The wires of a robot arm pass through the middle of each joint. This part guides them past the spinning motor shaft, and carries the output's angle back to an encoder at the far end. Lengths are from its seat in the output flange.
- Flange: 15 mm bore, 7.1 mm deep, with a shoulder that leaves 13 mm open. The joint must hold without screws.
- Motor shaft: 18 mm bore from 7.9 to 107.7 mm, at 3,000 rpm; no contact.
- Encoder ring: 15 mm clamping hub from 114.3 to 121.3 mm.
- Ball bearing: 15 mm bore, from 122.1 to 126.1 mm; it slides on.
- A plug of 5.2 x 10.2 mm must pass through. Rubber bushes then go into both ends.
- The wires twist by up to a turn each way.
- 12,000 a year.

The plug measures 11.4 mm over its corners and the shaft's bore is 18 mm, so the wall has to fit between. Drawn 6061-T6 tube, 16 mm outside and 13 mm inside, leaves 1 mm of air to the shaft all round. Its bore matches the opening in the flange's shoulder, so no edge catches the plug.

Only the ends need accuracy, so a journal is turned on each and the middle stays as drawn. The lower one is 15.04 mm, a press fit in the flange. The upper one is 14.98 mm, so that encoder hub and bearing slide on; it starts at 111.8 mm, just short of the hub. The wall there is still 1 mm, which bears the hub's clamp. The tube is 126.8 mm long and ends 0.7 mm past the bearing.

The model, in CadQuery:

```python
"""Large cable tube."""

import cadquery as cq

PRESS = 0.01

PORT_LIP = 10.5
TURN_GAP = 2  # over the stator's end turns
CLUTCH_HEIGHT = 5  # of the wave spring as fitted
SLEEVE_LENGTH = 4.5
THRUST_THICK = 1
LINING_THICK = 1
STAR_THICK = 1.5
CLIP_HEIGHT, CLIP_EDGE = 1.2, 2  # the thicker circlip, and the shaft beyond its groove
RING_THICK = 2
READ_GAP = 0.6
READER = (6, 8, 1.9)
BOARD_THICK = 1.6
BOARD_STANDOFF = 12
GUARD_THICK = 1.5

seam = 63.4
# strain wave gear unit, size 25
spline_h, ring_h, brim_h = 11, 17, 3
# housing, carrier and output flange
wall, shelf_h, carrier_h, boss_h = 4, 7, 3, 6
# frameless motor, rotor shaft, bearings 6805 and seals
stack, end_turn, seal_h = 20, 5, 4
tube_r, tube_wall, journal_r = 8, 1.5, 7.5
nose_cone = 2.6  # DIN 3760 lead-in for a 22 mm seal

# A joint's frame: z runs along its axis from the output to the cap, and x out through the neck. The levels follow from the parts' heights.
z_gear = -seam
z_ring = z_gear + spline_h
z_carrier = z_ring + ring_h + brim_h
z_shelf = z_carrier + carrier_h
z_stator = z_shelf + shelf_h
z_ceiling = z_stator + stack + end_turn + TURN_GAP
z_wall = z_ceiling + wall
z_sleeve = z_wall - 0.5
z_wave = z_sleeve + SLEEVE_LENGTH + THRUST_THICK
z_lining = z_wave + CLUTCH_HEIGHT + THRUST_THICK
z_star = z_lining + LINING_THICK
z_clip = z_star + STAR_THICK + LINING_THICK + THRUST_THICK
z_encoder = z_clip + CLIP_HEIGHT + CLIP_EDGE
z_board = z_encoder + RING_THICK + READ_GAP + READER[2]
z_parts = z_board + BOARD_THICK
z_guard = z_parts + BOARD_STANDOFF
z_standoff = z_guard + GUARD_THICK
z_nose_seal = z_gear - 1 - seal_h
z_track = z_nose_seal + 0.5
z_nose = z_track - nose_cone
z_boss = z_gear - PORT_LIP - boss_h
z_tube = z_boss + 1.5
tube_length = z_standoff + 1.5 - z_tube
way_r = tube_r - tube_wall


def make_cable_tube():
    """Drawn tube with a turned journal at each end: one is pressed into the output flange, the other carries the encoder's hub and runs in a bearing."""
    tight_r, r, end, low, high = journal_r + 2 * PRESS, journal_r - PRESS, tube_length, z_nose - z_tube, z_parts - z_tube
    chamfer = 0.3
    return (
        cq.Workplane("XZ")
        .polyline([
            (way_r, 0),
            (tight_r - chamfer, 0),
            (tight_r, chamfer),
            (tight_r, low),
            (tube_r, low + 0.5),
            (tube_r, high - 0.5),
            (r, high),
            (r, end - chamfer),
            (r - chamfer, end),
            (way_r, end),
        ])
        .close()
        .revolve(360, (0, 0, 0), (0, 1, 0))
    )


result = make_cable_tube()
```
